Please draw the clear pane in front of a robotic mower's camera. It keeps hose jets and clippings off the lens, and it gets wiped with whatever is at hand.

It is glued into a recess in a black plastic frame, from the front. The recess's floor is 97.2 mm wide and 21.2 mm high. Its lower edge is 3.5 mm higher over the middle, to about 19 mm each side of the centre, and slopes down to full depth by 26 mm. The walls open outward by 4°. The frame's face is at least 5 mm in front of the floor.

The lens is on the recess's centreline, 9.6 mm below its top edge. Its barrel is 12.2 mm across and ends 0.3 mm behind the floor, in a 12.6 mm hole. The back must therefore be flat. Twigs will hit it at up to 0.42 m/s. 30,000 a year.

Clear, hard to crack and hard to scratch are the three demands. Polycarbonate meets the first two, where acrylic would be more brittle under a blow. Bare, it misses the third: grit under a rag scratches it, some cleaners craze it, and the sun yellows it. So the front gets a hard coat with a UV absorber, 5 to 10 µm thick, as on car headlamps; the back stays bare for the adhesive. The coat is sprayed on with the pane lying on its back, so that none runs from the ring across the lens's view. The pane is moulded in polished halves, which give the optical faces directly.

The pane is 1.5 mm thick, so its main face lies at least 3.5 mm behind the frame's. It follows the recess's outline with 0.2 mm all round, which gives 96.8 x 20.8 mm. That gap takes up tolerance and some of the adhesive. The stepped lower edge also means it can't be glued in upside down.

The back is one flat plane: it is the glued face, and it clears the lens barrel by 0.3 mm. On the front a ring stands 1.1 mm proud round the lens, with a clear opening of just over 10 mm. The ring tapers toward its tip, so it leaves the front half of the mould. The mould parts at the flat back.

The model, in CadQuery:

```python
"""Camera window, in the mower's axes: x runs from the drive axle to the tail, y to the mower's right, z up from the lawn.

The pane's back lies on the recess's floor at x = -91, and its front looks toward -x. WINDOW runs 0.4 outside the edge of that floor.
The front gets a hard coat with a UV absorber, too thin to draw; the back stays bare for the adhesive.
"""

import cadquery as cq

WINDOW = [(19, 194.5), (26, 191), (49, 191), (49, 213)]
WINDOW_X = -91
LENS_Z = 203
INSET = 0.6

pane = (
    cq.Workplane("YZ", origin=(WINDOW_X, 0, 0))
    .polyline(WINDOW + [(-y, z) for y, z in reversed(WINDOW)])
    .close()
    .offset2D(-INSET, "intersection")
    .extrude(-1.5)
)
# The outer corners, then the convex and the concave ends of the slopes
pane = pane.edges("|X").filter(lambda e: abs(e.Center().y) > 47).fillet(4 - INSET)
pane = pane.edges("|X").filter(lambda e: 25 < abs(e.Center().y) < 27).fillet(2 - INSET)
pane = pane.edges("|X").filter(lambda e: abs(e.Center().y) < 20).fillet(2 + INSET)

ring = (
    cq.Workplane("XY", origin=(0, 0, LENS_Z))
    .polyline([(WINDOW_X - 1, 5), (WINDOW_X - 1, 7), (WINDOW_X - 2.6, 6.6), (WINDOW_X - 2.6, 5.4)])
    .close()
    .revolve(360, (0, 0, 0), (1, 0, 0))
)

result = pane.union(ring)
```
